Our gripper feels by filming a soft pad from behind as it presses on the work, and you have the pad. It must give under light contact, show the camera a clear view from inside, and take 60 N thousands of times without creeping out of its frame.

Zero is the front face of the acrylic window behind it, 28 × 30.5 mm. The contact face has to stand at 3.4 mm, where it meets the opposite pad. A metal frame surrounds you with an opening of 23.2 × 28.7 mm, corner radius 3.5 mm. The frame's lip is 0.9 mm thick and its underside is 0.6 mm above the window; under it there is 1.05 mm of room beyond the opening on every side. At least 20 × 25 mm of the face must be flat. No outside light may get in. 600 pads a year.

Clear silicone is soft and lets the camera see through it. I cast it directly onto the window, so that no air gap blurs the picture, and coat the front with markers, a reflecting layer and a black skin that shuts out the light. The black skin also runs over the rounding, down the sides and over the flange, because the sides stand 1.9 mm proud of the frame and clear silicone there would let light in.

The pad is 23 × 28.5 mm and 3.4 mm thick, with 0.1 mm free all round in the frame. A 1.2 mm rounding on the front edge keeps the skin from tearing there and leaves 20.6 × 26.1 mm flat. At 60 N that is 0.11 MPa.

The bond to the window should not hold the pad alone. A flange, 1 mm wide and 0.75 mm thick, runs round the foot under the frame's lip. The gap there is 0.6 mm, so the lip squeezes it by a fifth, which holds the pad against sideways rubbing and closes the edge to light.

CAD program (CadQuery, mm):

```python
"""Gel pad. Its z points at the work and starts at the window's front face; y runs up the finger, from 37.6 mm below the pad's middle."""

import math
import cadquery as cq

STROKE = 95
ROOT = (16, 102)  # inner link and cranks turn on one pin in the head
INNER_L, INNER_OPEN = 55, 45
TIP_X = ROOT[0] + INNER_L * math.cos(math.radians(INNER_OPEN)) + 2.5
PAD_W, PAD_H, PAD_Z = 23, 28.5, 37.6
PAD_R, PAD_EDGE, PAD_FACE = 3.5, 1.2, STROKE / 2 - TIP_X
TONGUE_D = 4
PAD_FLANGE = 1
PAD_FLANGE_H = 0.75
WINDOW_T = 2.5
WINDOW_X = -TONGUE_D - WINDOW_T  # the window's sides rest on the shell's tongue, which takes the grip


def pad_block(out, height):
    return (
        cq.Workplane("XY", origin=(0, PAD_Z, 0))
        .rect(PAD_W + 2 * out, PAD_H + 2 * out)
        .extrude(height)
        .edges("|Z")
        .fillet(PAD_R + out)
    )


pad = pad_block(0, WINDOW_X - PAD_FACE).faces(">Z").edges().fillet(PAD_EDGE)
pad = pad.union(pad_block(PAD_FLANGE, PAD_FLANGE_H))

result = pad
```
